- Joins a stripped core to a plug pin in the line or neutral pole of an outdoor connector: 230 V, 16 A continuous.
- Datum: rear end, plus toward the pin.
- Core: flexible copper, 1.5 to 4 mm², stripped 7 mm, enters from the rear.
- Clamped by a bought M3.5 × 5.2 screw with a 2.8 mm domed point, square to the axis at 4 mm; 0.8 N·m.
- Plastic housing, loaded from the rear: room 6.6 mm across up to 9.5, a shoulder, bore 5.6 mm up to 13.5, then narrowing to 5.1 mm at 39.
- Pin: 3 mm, enters up to 8 mm past the front end, which must lie at 38.5.
- Must stay put as the pin pushes it rearward.
- 400,000 a year.

Phosphor bronze conducts and springs, so one piece can be both terminal and socket; silver plating keeps the contact resistance low. It is headed from wire, because turning the 4.3 mm stem from 6.4 mm bar would cut a third of it away. Grooving between the barbs, drilling, boring the socket's relief, tapping and slitting follow.

The 6.4 mm barrel stops on the housing's shoulder, and two 5.8 mm barbs bite into the 5.6 mm bore against the pin's push.

The 3.2 mm wire bore sits 0.6 mm away from the screw. This gives 2.2 mm of thread, loaded to about 47 MPa at 0.8 N·m. A 4.6 mm funnel gathers the strands.

A 19 mm slit forms two long tines. The socket is 2.8 mm over its first 2 mm and 3.1 mm behind, so only the tips bear on the pin, each spreading 0.2 mm. The tines' 5.5 mm² carries 2.9 A/mm². The socket is 10 mm deep, 2 mm more than the pin needs.

The part in FreeCAD (millimetres):

```python
"""Socket contact."""

from math import radians, tan
import FreeCAD as App
import Part
from FreeCAD import Vector

edge = 0.25
contact_l = 38.5
barrel_d = 6.4
barrel_l = 9.5
barb_d = 5.8
barb_root = 5.3
barbs, barb_pitch, barb_gap, barb_lead = 2, 2, 1.3, 1.5
barbs_to = barrel_l + barbs * barb_pitch
stem_d, socket_d, socket_l, socket_lead, land_l, relief_d = 4.3, 2.8, 10, 0.35, 2, 3.1
slit_w, slit_l = 1.2, 19  # the pin bears on four lines beside the slit, and spreads each of two tines by 0.2 with 10 N
wire_d, wire_l, funnel_d, drill_angle = 3.2, 7.5, 4.6, 118
wire_off = 0.6  # the wire bore lies away from the screw, for a longer thread
screw_d = 3.5
screw_pitch = 0.6
screw_z = 4
tap_l, core_d = 4, screw_d - screw_pitch
core_l = tap_l + 1.5 * screw_pitch


def half(*corners):
    """A half section through (radius, z) corners."""
    points = [Vector(x, 0, z) for x, z in corners]
    return Part.Face(Part.makePolygon(points + points[:1]))


def point(d):
    """The length of a drill's point."""
    return d / 2 / tan(radians(drill_angle / 2))


length = contact_l

rings = [corner for z in (barrel_l + k * barb_pitch for k in range(barbs))
         for corner in ((barb_root / 2, z), (barb_root / 2, z + barb_gap), (barb_d / 2, z + barb_gap), (barb_d / 2, z + barb_pitch))]
floor, land, top = length - socket_l, length - land_l, barrel_d / 2

# Barrel, barbs and stem; the socket is relieved from the land that bears on the pin down to its floor
contact = half((0, 0), (top, 0), (top, barrel_l), *rings, (stem_d / 2, barbs_to + barb_lead), (stem_d / 2, length),
               (socket_d / 2 + socket_lead, length), (socket_d / 2, length - 2 * socket_lead), (socket_d / 2, land),
               (relief_d / 2, land - edge), (relief_d / 2, floor), (0, floor)).revolve(Vector(0, 0, 0), Vector(0, 0, 1), 360)
slit = Part.makeBox(barrel_d, slit_w, 2 * slit_l, Vector(-barrel_d / 2, -slit_w / 2, length - slit_l))
contact = contact.cut(slit)

# Wire bore with its funnel, and the tapped hole
wire_bore = half((0, 0), (funnel_d / 2, 0), (wire_d / 2, (funnel_d - wire_d) / 2), (wire_d / 2, wire_l), (0, wire_l + point(wire_d)))
wire_bore = wire_bore.revolve(Vector(0, 0, 0), Vector(0, 0, 1), 360).translated(Vector(-wire_off, 0, 0))
contact = contact.cut(wire_bore)
screw_hole = half((0, 0), (0, screw_d / 2), (-tap_l, screw_d / 2), (-tap_l, core_d / 2), (-core_l, core_d / 2),
                  (-core_l - point(core_d), 0))
screw_hole = screw_hole.revolve(Vector(0, 0, 0), Vector(1, 0, 0), 360).translated(Vector(top, 0, screw_z))
contact = contact.cut(screw_hole)

result = contact
Part.show(result)
```
